- Joins a robot's elbow to its forearm and holds four motors. It rides 1,100 mm from the shoulder, so mass counts.
- Datum: elbow axis, along y; x forward, z up.
- Elbow reducer: face y = 100, spigot 270, sixteen M12 on 296.
- Elbow motor: flange y = 35, pilot 200, four M12 on 235; it drives toward the reducer.
- Forearm: axis z = 210, face x = 298, spigot 190, sixteen M10 on 240.
- Three wrist motors: flanges x = 156, pilot 110, four M8 on 145. From the forearm axis (y, z): (67.5, 94.3), (−67.5, 94.3), (−124.3, −38).
- Their gears run in grease, x = 196 to 264, up to 172 across. A 47 mm bearing sits at x = 180 to 192.
- Stop pads on the lower arm circle at radius 215, y = 71. The forearm swings from 75° below square to the lower arm to 150° above, and the stops lie just beyond.
- Peak elbow torque: 7.8 kN m.
- 300 a year.

Motors, gears and forearm need one stiff, grease-tight body with many faces in line. A sand casting in A356 gives that, and weighs well under half of the same shape in iron. It is milled and bored from four sides.

A barrel of 180 mm radius holds the elbow motor and reducer. Above and ahead of it stands the gear case, whose 24 mm rear wall carries the wrist motors. Two webs, 34 and 32 mm thick, tie that wall to the barrel, and a cored gusset below runs out into the forearm's boss. The elbow torque so reaches the forearm without bending the case's thin sides.

The gusset's underside is one stop face, and a lug on the barrel is the other.

The reducer's M12 threads are 29 mm deep, as aluminium strips sooner than steel. Bosses behind the elbow motor's threads keep them blind, so no grease creeps out along a screw.

CAD program (build123d, mm):

```python
"""Elbow housing."""

import functools
import math
from typing import NamedTuple
from build123d import *

X, Y, Z = Vector(1, 0, 0), Vector(0, 1, 0), Vector(0, 0, 1)
CUT = Mode.SUBTRACT
STOCK = 3
LEAD_IN = 0.8
PLAY = 0.04
SLIP = 0.02
DRILL_POINT = 118
PITCH = {3: 0.5, 4: 0.7, 5: 0.8, 6: 1, 8: 1.25, 10: 1.5, 12: 1.75, 16: 2, 20: 2.5}
TOOLING_D = 9  # holes by which a casting is screwed to the machine's table
GREASE_PLUG = (10, 1, 8, 5)


class Holes(NamedTuple):
    """Equal holes in one face, whose normal points out of the metal."""

    face: Plane
    spots: list
    d: float
    depth: float
    kind: str = "drill"  # drill, tap or ream
    through: bool = False
    sink: tuple = (0, 0)  # counterbore: diameter, depth
    pitch: float = 0
    beyond: float = 1.5  # drilled beyond a reamer's end
    gallery: float = 0  # the drill runs on to this depth

    @property
    def drill(self):
        return round(self.d - self.pitch + 1e-6, 1) if self.kind == "tap" else round(2 * self.d - 1) / 2 if self.kind == "ream" else self.d

    @property
    def drill_depth(self):
        return self.gallery or self.depth + (0 if self.through else {"tap": 2 * self.pitch, "ream": self.beyond, "drill": 0}[self.kind])

    @property
    def point(self):
        return self.drill / 2 / math.tan(math.radians(DRILL_POINT / 2))

    @property
    def places(self):
        return [self.face.location * Pos(u, v) for u, v in self.spots]


class Seat(NamedTuple):
    """A round face or bore that is milled in a casting: d to inner across, its floor depth under the mouth."""

    floor: Plane
    d: float
    inner: float
    depth: float = 0
    fit: str = ""  # "bore" or "spigot": the wall that locates a part; "relief": a plain step
    solid: bool = False  # not cast in


class Pad(NamedTuple):
    """A rectangular face that is milled on a casting."""

    floor: Plane
    length: float
    width: float
    corner: float = 10
    depth: float = STOCK  # more in a pocket, whose walls are milled too


def on(at, out, x=None):
    return Plane(at, x_dir=x or (Y if abs(out.X) > 0.9 else X), z_dir=out)


def back(face, by=0):
    """The face that lies on this one, or by further along its normal, and looks the other way."""
    return Plane(face.origin + face.z_dir * by, x_dir=face.x_dir, z_dir=-face.z_dir)


def polar(r, angle):
    return r * math.cos(math.radians(angle)), r * math.sin(math.radians(angle))


def ring(pcd, count):
    return [polar(pcd / 2, (k + 0.5) * 360 / count) for k in range(count)]


def groups(pcd, count, step):
    """Three groups of holes, one over each post of a reducer's carrier."""
    return [polar(pcd / 2, post + (k - (count - 1) / 2) * step) for post in (60, 180, 300) for k in range(count)]


def corners(length, width):
    return [(a * length / 2, b * width / 2) for a, b in ((1, 1), (-1, 1), (-1, -1), (1, -1))]


def box(x0, x1, y0, y1):
    return [(x1, y1), (x0, y1), (x0, y0), (x1, y0)]


def tapped(face, spots, m, depth, through=False):
    return Holes(face, spots, m, depth, "tap", through, pitch=PITCH[m])


def drilled(face, spots, d, depth):
    return Holes(face, spots, d, depth, "drill", True)


def reamed(face, spots, d, depth, through=False):
    return Holes(face, spots, d, depth, "ream", through)


def gauged(face, d, depth):
    """A blind hole for a pin, reamed in a jig down to the drill's point."""
    return Holes(face, HERE, d, depth, "ream", beyond=0)


def plugged(face, spots, depth):
    return Holes(face, spots, GREASE_PLUG[0], depth, "tap", True, pitch=GREASE_PLUG[1])


HERE = [(0, 0)]
FOREARM_UP = 210


class Reducer(NamedTuple):
    """A two-stage cycloidal reducer. z runs from the motor's side of the case flange toward the output."""

    flange: tuple  # diameter, thickness
    spigot: tuple  # diameter, length
    nose: tuple  # diameter, end
    carrier: tuple  # diameter, output face
    discs: tuple  # from, to
    bore: list  # (diameter, end) from the motor's side
    case_m: int
    case_spots: list
    out_m: int
    out_spots: list
    dowel: tuple  # diameter, radius
    ratio: float
    seal: tuple = ()  # the lip seal in the nose, which runs on the carrier: outside, width
    face_ring: int = 0  # bore of the O-ring in the output face, which parts the grease from the screws' way out
    pilot: tuple = ()  # diameter, height


ELBOW_RV = Reducer((320, 25), (270, 35), (272, 62), (235, 75), (-6, 38), [(57, 1), (38, 75)], 12, ring(296, 16), 12, groups(195, 5, 15), (10, 97), 171, (255, 9), 160)
GROOVE_DEPTH = 2
GROOVE_W = 3.4
DOWEL_L = 20


class Motor(NamedTuple):
    """An AC servo motor. z runs from its flange along the shaft; the main one's sockets look toward +x, the small one's to the rear."""

    flange: tuple  # side, thickness, corner
    pilot: tuple  # diameter, height
    body: tuple  # side, length, where the screws' notches begin
    encoder: tuple  # diameter, end
    shaft: tuple  # diameter, length
    key: tuple  # width, top from the axis
    m: int
    pcd: float
    end_m: int
    core: tuple  # the stator's outside, bore and rear end
    bearing: tuple  # outside, width
    seal: tuple  # the oil seal in the pilot: shaft, outside, width
    sockets: list  # power and brake; encoder
    plugs: list  # diameter, length


MAIN = Motor((220, 20, 24), (200, 4), (208, 158, 68), (96, 220), (35, 55), (10, 20.5), 12, 235, 10, (184, 126, -108), (72, 17), (35, 50, 7), [on((128, 0, -130), X), on((56, 0, -195), X)], [(44, 95), (20, 40)])
SMALL = Motor((130, 12, 8), (110, 4), (126, 178, 42), (62, 235), (24, 45), (8, 15), 8, 145, 8, (108, 66, -122), (52, 15), (24, 38, 7), [on((47, 0, -186), -Z), on((0, 0, -241), -Z)], [(26, 45), (16, 24)])
MOTOR_WALL = 24
MOTOR_WELL = (228, 228, 30)
PILOT_DEPTH = 5
MOTOR_BOSS, MOTOR_THREAD = (28, 4), 18  # inside the grease room, so that the motor's threads stay blind
INPUT_HUB_D = 55
INPUT_SEAL = (55, 72, 8)
B6005 = (25, 47, 12)


def motor_spots(motor):
    return ring(motor.pcd, 4)


def motor_pilot(face, inner):
    """The pilot (H8) under a main motor, whose shaft runs along the face's normal."""
    return Seat(back(face, PILOT_DEPTH), MAIN.pilot[0] + PLAY, inner, PILOT_DEPTH, "bore", True)


def motor_seats(face):
    return [motor_pilot(face, INPUT_SEAL[0]), Seat(back(face, PILOT_DEPTH + INPUT_SEAL[2]), INPUT_SEAL[1], INPUT_SEAL[0], INPUT_SEAL[2], "bore", True)]


def reducer_seats(face, rv, rim, located):
    return [Seat(face, rv.flange[0] + 4, rv.spigot[0] - 10, rim), Seat(face.offset(-located), rv.spigot[0], rv.spigot[0] - 10, located, "bore")]


ZERO_PINS = {"swivel": 10, "shoulder": 22, "elbow": 8, "roll": 6, "bend": 6, "twist": 6}
LUG_W = 44
PAD_L = 43
STRAP_T = 3
PAD_REACH = LUG_W / 2 + STRAP_T + PAD_L
OVERRUN = 3
ELBOW_RANGE = (-75, 150)  # upward from square to the lower arm; the controller counts -137 to 150 from the level and keeps within this


def stop_lug(angle, side, r, r_out, face=PAD_REACH):
    """A lug on a joint's rim, in x and z about the joint: the pad meets it when the arm's lug stands at angle from upright."""
    a = math.radians(angle)
    lug = [(face, r - 40), (face, r_out), (PAD_REACH + 30, r_out - 17), (PAD_REACH + 84, r - 76), (PAD_REACH + 50, r - 80)]
    return [(side * u * math.cos(a) + s * math.sin(a), s * math.cos(a) - side * u * math.sin(a)) for u, s in lug]


ELBOW_SEAT = on((0, 100, 0), Y)
ELBOW_ZERO = polar(200, 92)
BARREL_R, BARREL_RIM, ELBOW_LOCATED = 180, 122, 30
BARREL = [(0, BARREL_RIM), (BARREL_R, BARREL_RIM, 3), (BARREL_R - 3, 18, 20), (0, 18)]
ELBOW_MOTOR = on((0, 35, 0), Y, -X)
CASE_X, CASE_FRONT, CASE_ROOM_X, ROOT_X, ROOT_D, ROOT_SPIGOT = 156, 280, (180, 268), 298, 270, (190, 10)
CASE = [(135, -105), (135, 162), (-135, 162), (-135, 30), (-192, 30), (-192, -105)]  # y and z about the forearm
CASE_RIB = [(124, -40), (98, -4), (98, 42), (124, 72)]  # inside the far wall, it carries the far web's pull through to the forearm's flange
CASE_ROOM = [(124, -95), *CASE_RIB, (124, 152), (-125, 152), (-125, 20), (-182, 20), (-182, -95)]
CASE_BOSSES = [(box(220, 270, 248, 350), 116, 126), (box(242, 270, 172, 232), -184, -172)]  # keep the side threads out of the grease
WEB_TOP, WEB_COVE = 224, 14
SIDE_WEB, SIDE_WEB_Y = [(20, 150), (34, 216), (100, 216), (124, WEB_TOP), (175, WEB_TOP), (175, 40)], ((18, 52), (86, 118))
CASE_ARCH, CASE_ARCH_X = 46, (CASE_X + 4, 224)  # blends the gusset into the case's underside
BARREL_LUGS = [stop_lug(180 + limit + side * OVERRUN, side, BARREL_R, 222) for limit, side in zip(ELBOW_RANGE, (-1, 1))]
BARREL_LUG_Y = (48, 92)
GUSSET = [*BARREL_LUGS[0][:2], (BARREL_LUGS[0][1][0], 70), (264, 80), (274, 110), (150, 110)]  # its underside is the lower stop; its nose runs out into the forearm's boss
GUSSET_CORE = (on((186, 40, 70), Y), 46)  # from the far side
WRIST_MODULE = 2
ROLL_PAIR, BEND_PAIR, TWIST_PAIR = (32, 84, 54.4, 248), (52, 78, 197, 222), (52, 64, 125.6, 196)
FOREARM_AXIS = on((0, 0, FOREARM_UP), X)
ROOT_FACE = FOREARM_AXIS.offset(ROOT_X)
ROOT_SPOTS, ROOT_DOWEL = ring(240, 16), (10, 120)


def wrist_motor(stage, socket):
    y, z = polar(WRIST_MODULE * (stage[0] + stage[1]) / 2, stage[2])
    return on((CASE_X, y, FOREARM_UP + z), X, socket)


WRIST_MOTORS = [wrist_motor(ROLL_PAIR, -Y), wrist_motor(BEND_PAIR, -Y), wrist_motor(TWIST_PAIR, -Y)]
REAR_BEARING_X = CASE_ROOM_X[0]
WAVE_ROOM = 2
ELBOW_INNER_SEATS = reducer_seats(ELBOW_SEAT, ELBOW_RV, BARREL_RIM - ELBOW_SEAT.origin.Y, ELBOW_LOCATED)
ELBOW_OUTER_SEATS = [Pad(back(ELBOW_MOTOR), *MOTOR_WELL), *motor_seats(ELBOW_MOTOR)]
ELBOW_FRONT_SEATS = [Seat(ROOT_FACE, ROOT_D + 12, ROOT_SPIGOT[0] - 14), Seat(ROOT_FACE.offset(-GROOVE_DEPTH), ROOT_SPIGOT[0] + 2 * GROOVE_W, ROOT_SPIGOT[0] - 10, GROOVE_DEPTH, "relief"),
                     Seat(ROOT_FACE.offset(CASE_ROOM_X[1] - ROOT_X - 1), ROOT_SPIGOT[0], ROOT_SPIGOT[0] - 10, ROOT_X - CASE_ROOM_X[1] + 1 - GROOVE_DEPTH, "bore"),
                     Seat(FOREARM_AXIS.offset(REAR_BEARING_X - WAVE_ROOM), B6005[1] + SLIP, 0, B6005[2] + WAVE_ROOM, "bore", True)]
ELBOW_REAR_PADS = [Pad(back(face), SMALL.flange[0] + 2, SMALL.flange[0] + 2) for face in WRIST_MOTORS]
ELBOW_REAR_SEATS = [Seat(back(face, MOTOR_WALL + 1), SMALL.pilot[0] + PLAY, SMALL.pilot[0] - 10, MOTOR_WALL + 1, "bore") for face in WRIST_MOTORS]
ELBOW_INNER_HOLES = [tapped(ELBOW_SEAT, ELBOW_RV.case_spots, 12, 29)]
ELBOW_OUTER_HOLES = [tapped(back(ELBOW_MOTOR), motor_spots(MAIN), 12, MOTOR_THREAD)]
ELBOW_FRONT_HOLES = [tapped(ROOT_FACE, ROOT_SPOTS, 10, 21), reamed(ROOT_FACE, [(ROOT_DOWEL[1], 0)], ROOT_DOWEL[0], DOWEL_L / 2)]
ELBOW_REAR_HOLES = [tapped(back(face), motor_spots(SMALL), 8, 16) for face in WRIST_MOTORS]
ELBOW_TOOLING = [*(drilled(on((0, y0, 0), -Y), [(76, 192), (128, 196), (128, 160)], TOOLING_D, y1 - y0) for y0, y1 in SIDE_WEB_Y), drilled(ROOT_FACE.offset(STOCK), [polar(120, a) for a in (-90, -112.5)], TOOLING_D, 66)]
ELBOW_PLUGS = [plugged(on((225, 0, FOREARM_UP + CASE[1][1]), Z), HERE, 10), plugged(on((225, -60, FOREARM_UP + CASE[0][1]), -Z), HERE, 10), plugged(on((0, 65, -BARREL_R + 1), -Z), HERE, 46)]
USER_BOX_Y = (138, 309)
USER_BOX_SPOTS = [(x, z) for x in (232, 262) for z in (262, 336)]
BARREL_FACE, BARREL_PAD, BARREL_PAD_X = on((0, BARREL[-1][1], 0), -Y), (104, 30, 3), 147
STAY_THREADS = tapped(BARREL_FACE, [(-134, 32), (-134, 66)], 8, 16)
ELBOW_JIG = [*ELBOW_PLUGS, STAY_THREADS, tapped(BARREL_FACE.offset(BARREL_PAD[2]), [(BARREL_PAD_X, 24), (BARREL_PAD_X, -24)], 8, 12),
             tapped(on((0, USER_BOX_Y[0], 0), Y), [(x, -z) for x, z in USER_BOX_SPOTS], 6, 14), tapped(on((GUSSET[1][0], 47, 46), X), corners(30, 28), 6, 10),
             tapped(on((168, CASE[2][0], FOREARM_UP + 118), -Y), [(0, -18), (0, 18)], 6, 6), tapped(on((252, CASE[4][0], FOREARM_UP - 8), -Y), [(0, -18), (0, 18)], 8, 11),
             tapped(on((0, CASE[4][0], FOREARM_UP), -Y), [(199, -5), (264, 10)], 5, 5), tapped(BARREL_FACE, [(-86, -127), (8, -127)], 8, 12),
             gauged(on((ELBOW_ZERO[0], BARREL_LUG_Y[1], ELBOW_ZERO[1]), Y), ZERO_PINS["elbow"], 16)]


def turn(points, at=Plane.XY, mode=Mode.ADD):
    """Revolves (radius, z) about the plane's normal. A third size rounds that corner."""
    with BuildSketch(Plane(at.origin, x_dir=at.x_dir, z_dir=-at.y_dir)) as half:
        Polygon(*anticlockwise([point[:2] for point in points]), align=None)
        for r, z, *blend in points:
            if blend:
                fillet(half.vertices().sort_by_distance((r, z, 0))[0], *blend)
    revolve(half.sketch, Axis(at.origin, at.z_dir), mode=mode)


def anticlockwise(points):
    points = [p for p, q in zip(points, [*points[1:], points[0]]) if math.dist(p, q) > 1e-6]
    return points if sum(p[0] * q[1] - p[1] * q[0] for p, q in zip(points, [*points[1:], points[0]])) > 0 else points[::-1]


def outline(points, at=Plane.XY, r=0):
    with BuildSketch(at) as sketch:
        Polygon(*anticlockwise(points), align=None)
        if r:
            fillet(sketch.vertices(), r)
    return sketch.sketch


def prism(sketch, height, taper=0, edge=0):
    """The sketch extruded, with draft and with its far edges rounded."""
    with BuildPart() as part:
        extrude(sketch, height, taper=taper)
        if edge:
            way = sketch.faces()[0].normal_at() * height
            fillet(part.faces().sort_by(Axis((0, 0, 0), way))[-1].edges(), edge)
    return part.part


def slab(points, at, height, r=0, taper=0, edge=0, mode=Mode.ADD):
    add(prism(outline(points, at, r), height, taper, edge), mode=mode)


def across(points, y0, y1, r=0, edge=0, mode=Mode.ADD, at=(0, 0)):
    """An outline in x and z, from y1 to y0."""
    slab(points, on((at[0], y1, at[1]), -Y), y1 - y0, r, 0, edge, mode)


def disc(d, at, z0, z1, mode=Mode.ADD, inner=0):
    turn([(inner / 2, z0), (d / 2, z0), (d / 2, z1), (inner / 2, z1)], at, mode)


def oval(length, width, at, z0, z1, mode=Mode.ADD):
    with BuildSketch(at.offset(z0)) as sketch:
        SlotOverall(length, width)
    extrude(sketch.sketch, z1 - z0, mode=mode)


def cove(corner, way, r, length):
    """Blends an inside corner at the plane's origin, which opens toward way."""
    with BuildSketch(corner) as sketch:
        Polygon(*anticlockwise(box(-2 * way[0], r * way[0], -2 * way[1], r * way[1])), align=None)
        with Locations((r * way[0], r * way[1])):
            Circle(r, mode=CUT)
    extrude(sketch.sketch, length, corner.z_dir)


def spun(points):
    with BuildPart() as tool:
        turn(points)
    return tool.part


def drill(*sets):
    tools = []
    for holes in sets:
        r, core, (sink_d, sink) = holes.d / 2, holes.drill / 2, holes.sink
        mouth = [(0, 4), (sink_d / 2, 4), (sink_d / 2, -sink), (r, -sink)] if sink else [(0, 4), (r, 4)]
        floor = [(r, -holes.depth - 1), (0, -holes.depth - 1)] if holes.through else [(r, -holes.depth), (core, -holes.depth), (core, -holes.drill_depth), (0, -holes.drill_depth - holes.point)]
        hole = spun(mouth + floor)
        tools += [place * hole for place in holes.places]
    add(tools, mode=CUT)


def mill(*seats):
    tools = []
    for seat in seats:
        if isinstance(seat, Pad):
            tools.append(prism(outline(corners(seat.length, seat.width), seat.floor, seat.corner), seat.depth + 1))
            continue
        r, inner, top = seat.d / 2, seat.inner / 2, seat.depth + (STOCK + 1) * (not seat.fit)
        lip = [(r, top - LEAD_IN), (r + LEAD_IN, top)] if seat.fit == "bore" else [(r, top)]
        end = [(inner - LEAD_IN, top), (inner, top - LEAD_IN)] if seat.fit == "spigot" else [(inner, top)]
        tools.append(seat.floor.location * spun([(inner, 0), (r, 0), *lip, *end]))
    add(tools, mode=CUT)


def motor_well(face, rim):
    """The cast well of a main motor and the hole for its input gear."""
    slab(corners(MOTOR_WELL[0] + 6, MOTOR_WELL[1] + 6), face.offset(-STOCK), -rim, MOTOR_WELL[2] + 3, mode=CUT)
    disc(INPUT_HUB_D + 7, face, -2 * STOCK, MOTOR_WALL + 5, CUT)


def reducer_room(seat, motor, rv, located, rim):
    floor, spigot, flange = (motor.origin - seat.origin).dot(seat.z_dir) + MOTOR_WALL, rv.spigot[0] / 2, rv.flange[0] / 2 + 2 - STOCK
    turn([(0, floor), (spigot - 2, floor), (spigot + 2, floor + 4), (spigot + 2, -located + 2), (spigot - STOCK, -located + 4), (spigot - STOCK, STOCK), (flange, STOCK), (flange, rim + 9), (0, rim + 9)], seat, CUT)
    for place in motor_spots(MAIN):
        disc(MOTOR_BOSS[0], motor.shift_origin(motor.from_local_coords(place)), MOTOR_WALL - 1, MOTOR_WALL + MOTOR_BOSS[1])


@functools.cache
def elbow_casting():
    with BuildPart() as elbow:
        turn(BARREL, on((0, 0, 0), Y))
        oval(*BARREL_PAD[:2], on(BARREL_FACE.origin + X * BARREL_PAD_X, -Y, Z), -6, BARREL_PAD[2])
        slab(CASE, FOREARM_AXIS.offset(CASE_X), CASE_FRONT - CASE_X, 16, 0, 10)
        turn([(0, 236), (120, 236), (ROOT_D / 2 - 1, 254), (ROOT_D / 2 - 1, ROOT_X + STOCK), (0, ROOT_X + STOCK)], FOREARM_AXIS)
        for y0, y1 in SIDE_WEB_Y:
            across(SIDE_WEB, y0, y1, 12)
            cove(on((CASE_X, y1, WEB_TOP), -Y), (-1, 1), WEB_COVE, y1 - y0)
        across(GUSSET, SIDE_WEB_Y[0][0], SIDE_WEB_Y[1][1], 6)
        cove(on((CASE_ARCH_X[0], SIDE_WEB_Y[0][0], FOREARM_UP + CASE[0][1]), X), (-1, -1), CASE_ARCH, CASE_ARCH_X[1] - CASE_ARCH_X[0])
        disc(GUSSET_CORE[1], GUSSET_CORE[0], 0, BARREL_RIM, CUT)
        across(BARREL_LUGS[1], *BARREL_LUG_Y, 6)
        for face in WRIST_MOTORS:
            slab(corners(SMALL.flange[0] - 2, SMALL.flange[0] - 2), face.offset(-STOCK), STOCK + 2, 16)
        across(box(220, 268, 250, 348), CASE[0][0] - 4, USER_BOX_Y[0], 8)
        slab(CASE_ROOM, FOREARM_AXIS.offset(CASE_ROOM_X[0]), CASE_ROOM_X[1] - CASE_ROOM_X[0], 12, mode=CUT)
        for boss in CASE_BOSSES:
            across(*boss, 6)
        turn([(0, CASE_ROOM_X[0] - 2), (36, CASE_ROOM_X[0] - 2), (32, REAR_BEARING_X + B6005[2]), (0, REAR_BEARING_X + B6005[2])], FOREARM_AXIS)
        disc(ROOT_SPIGOT[0] - 2 * STOCK, FOREARM_AXIS, CASE_ROOM_X[1] - 5, ROOT_X + 10, CUT)
        for face in WRIST_MOTORS:
            disc(SMALL.pilot[0] - 2 * STOCK, face, -10, MOTOR_WALL + 2, CUT)
        motor_well(ELBOW_MOTOR, 110)
        reducer_room(ELBOW_SEAT, ELBOW_MOTOR, ELBOW_RV, ELBOW_LOCATED, BARREL_RIM - ELBOW_SEAT.origin.Y)
    return elbow.part


with BuildPart() as elbow:
    add(elbow_casting())
    mill(*ELBOW_INNER_SEATS, *ELBOW_OUTER_SEATS, *ELBOW_FRONT_SEATS, *ELBOW_REAR_PADS, *ELBOW_REAR_SEATS)
    drill(*ELBOW_TOOLING, *ELBOW_INNER_HOLES, *ELBOW_OUTER_HOLES, *ELBOW_FRONT_HOLES, *ELBOW_REAR_HOLES, *ELBOW_JIG)

result = elbow.part
```
